- Closes the top of the housing over a drone's eight soldered power sockets, so that nothing can touch live metal.
- Datum: the power board's top face, at the centre.
- It meets a lower half at z = 8: sixteen sides, 59 across the flats, wall 1.8, floor 1.5 thick on the board.
- Socket bodies reach z = 12.1 between radius 15 and 26, 9 wide, every 45° from 22.5°. Their 9 mm round noses leave through the joint, with axes at z = 8.
- M2.5 screws rise through board and floor at (±9, 0), up to z = 6; they are the only hold for both halves.
- Another deck lies above, at z = 37.
- Crews push and pull plugs on the noses at every arm change.
- Outdoors, beside a 25.2 V supply; 1,000 a year.

The cover has to insulate, resist flame and reach down to its screws, all in one part. Glass-filled nylon of V0 grade, injection moulded, does this.

It continues the sixteen-sided outline from z = 8 to 14.5, with 1.8 mm walls and top, a 1.2 mm bevel round the upper edge and 2° of draft. The ceiling at z = 12.7 clears the socket bodies by 0.6 mm. Half-round seats of 9.2 mm close over the noses and steady them when a plug is pushed sideways.

Two bosses hang from the ceiling to z = 1.5, where they press the lower half's floor against the board. So two screws from below hold everything, and the top has no holes for water or metal chips.

The bosses are 6.5 mm across at the tip and thicken toward the root. Each takes a brass insert 4 mm long, with 1.5 mm of nylon round it. Above it the boss is cored out to the ceiling, which avoids a thick section that would sink.

The part in build123d (millimetres):

```python
"""Hub cover."""

from math import radians, tan
from build123d import *

INSERT_L, INSERT_WALL = 4, 0.5
ARMS = 8
ARM_ANGLES = [247.5 + k * 360 / ARMS for k in range(ARMS)]  # headings of the eight sockets, one for each arm
HUB_AF, HUB_H, HUB_EDGE, HUB_WALL, HUB_FLOOR, HUB_DRAFT = 59, 14.5, 1.2, 1.8, 1.5, 2  # a drum of sixteen facets, split at the sockets' axes
HUB_SCREW_R = 9
HUB_BOSS_D = 6.5
HUB_PLAY = 0.2
JACK_D = 9
JACK_Z = 8
JACK_BODY = (15, 26)
LOW = (Align.CENTER, Align.CENTER, Align.MIN)
HUB_SCREWS = [(s * HUB_SCREW_R, 0) for s in (1, -1)]


def hub_section(z, inset=0.0):
    """The drum at height z, less inset all round; it is widest at its seam."""
    with BuildSketch(Plane.XY.offset(z)) as section:
        RegularPolygon(HUB_AF / 2 - inset - abs(z - JACK_Z) * tan(radians(HUB_DRAFT)), 2 * ARMS, major_radius=False, rotation=90 / ARMS)
    return section.sketch


def hub_room(floor):
    """The inside of one half of the drum, from the seam to that height."""
    with BuildPart() as room:
        loft([hub_section(z, HUB_WALL) for z in (JACK_Z, floor)])
        fillet(room.edges().filter_by_position(Axis.Z, floor - 0.01, floor + 0.01), HUB_WALL / 2)
    return room.part


def jack_seats():
    """The round seats for the sockets' noses, half in each half of the drum."""
    with BuildPart() as seats:
        for a in ARM_ANGLES:
            with BuildSketch(Plane.YZ.rotated((0, 0, a)).offset(JACK_BODY[1])):
                with Locations((0, JACK_Z)):
                    Circle((JACK_D + HUB_PLAY) / 2)
            extrude(amount=HUB_AF / 2 - JACK_BODY[1] + 1)
    return seats.part


def hub_half(end, floor):
    """A cup from the seam to the height end, with a bevelled edge there."""
    bevel = end + HUB_EDGE * (1 if end < JACK_Z else -1)
    with BuildPart() as half:
        loft([hub_section(JACK_Z), hub_section(bevel), hub_section(end, HUB_EDGE)], ruled=True)
        add(hub_room(floor), mode=Mode.SUBTRACT)
        add(jack_seats(), mode=Mode.SUBTRACT)
    return half.part


ceiling = HUB_H - HUB_WALL
with BuildPart() as cover:
    add(hub_half(HUB_H, ceiling))
    with Locations(*[(x, y, HUB_FLOOR) for x, y in HUB_SCREWS]):
        Cone(HUB_BOSS_D / 2, HUB_BOSS_D / 2 + 0.2, ceiling - HUB_FLOOR, align=LOW)
        Cylinder(1.25 + INSERT_WALL, INSERT_L, align=LOW, mode=Mode.SUBTRACT)
        Cone(1.7, 1.5, ceiling - HUB_FLOOR, align=LOW, mode=Mode.SUBTRACT)
    roots = cover.edges().filter_by(GeomType.CIRCLE).filter_by_position(Axis.Z, ceiling - 0.01, ceiling + 0.01)
    fillet(roots.filter_by(lambda e: e.is_closed and e.radius > HUB_BOSS_D / 2), HUB_WALL / 4)

result = cover.part
```
